Inside a robot's base, a 25 mm cable bundle twists as the shoulder turns. This bracket anchors it, so that the twist never reaches the plugs.

Take the shoulder axis as x = y = 0 and the stand's face as z = 0. The bracket hangs from a cast pad at z 193 with two M4 threads at x ±5.5, y -69, driven from below. The bundle runs along x at y -28, z 130. It is held in a bought clip, 12 wide, whose flat side faces up at z 144, with one M5 hole at y -49.5.

The wall behind is 85 from the axis. Screw heads under the deck come out to y -51 on either side, beyond x ±11.9. Allow 30 N of pull on the bundle. The space is dry and closed. Quantity: 400 a year.

The pad and the clip face are 49 mm apart in height and the screws lie on opposite sides of an upright, which makes a Z. I cut it from 2 mm DC01 by laser, fold it twice and zinc plate it.

It is 22 wide, which takes the two M4 holes side by side and leaves the deck's screw heads free from below. The upright stands at y -60, so the M4 heads clear the inside of the upper bend by about 2.5 mm and a key reaches them from below.

The worst pull is sideways and somewhat down, across the bundle, 70 mm from the upper bend. There 30 N x 70 mm on a section modulus of 22 x 2² / 6 = 14.7 mm³ gives 143 MPa. Mild sheet may yield from 140 MPa, so at worst its surface just begins to; the full section bears half as much again. The foot runs on to y -22, so the clip's flat lies against steel over the bundle.

The part in CadQuery (millimetres):

```python
"""Base bracket."""

import cadquery as cq

CLEAR = {3: 3.4, 4: 4.5, 5: 5.5, 6: 6.6, 8: 9, 10: 11}
CLAMP_SCREWS, CLAMP_PAD = [(x, -69) for x in (-5.5, 5.5)], 193  # the harness bracket hangs from a pad under the deck
SHEET_T = 2
BEND_R = 2
CLIP_BAND = 1.5
CLIP_EAR = 9
BUNDLE_D = 25
BASE_CLIP = (0, -28, 130)
BASE_BRACKET_Y, BASE_BRACKET_HALF = (-75, -60, -22), 11  # tip of the top flange, web, tip of the foot

CLIP_LIFT = BUNDLE_D / 2 + CLIP_BAND
BASE_CLIP_SCREW, BASE_CLIP_TOP = (BASE_CLIP[0], BASE_CLIP[1] - BUNDLE_D / 2 - CLIP_EAR), BASE_CLIP[2] + CLIP_LIFT

(tip, web, toe), top, foot = BASE_BRACKET_Y, CLAMP_PAD - SHEET_T / 2, BASE_CLIP_TOP + SHEET_T / 2
t = SHEET_T / 2


def bend(y, z):
    """Selects the edge across the strip at a corner of its profile."""
    return cq.selectors.NearestToPointSelector((0, y, z))


bracket = (
    cq.Workplane("YZ")
    .polyline([
        (tip, top + t), (web + t, top + t), (web + t, foot + t), (toe, foot + t),
        (toe, foot - t), (web - t, foot - t), (web - t, top - t), (tip, top - t),
    ])
    .close()
    .extrude(BASE_BRACKET_HALF, both=True)
    .edges(bend(web - t, top - t) + bend(web + t, foot + t))
    .fillet(BEND_R)
    .edges(bend(web + t, top + t) + bend(web - t, foot - t))
    .fillet(BEND_R + SHEET_T)
)

clamp_holes = (
    cq.Workplane("XY", origin=(0, 0, top - 2))
    .pushPoints(CLAMP_SCREWS)
    .circle(CLEAR[4] / 2)
    .extrude(4)
)
clip_hole = (
    cq.Workplane("XY", origin=(0, 0, foot - 2))
    .pushPoints([BASE_CLIP_SCREW])
    .circle(CLEAR[5] / 2)
    .extrude(4)
)

result = bracket.cut(clamp_holes).cut(clip_hole)
```
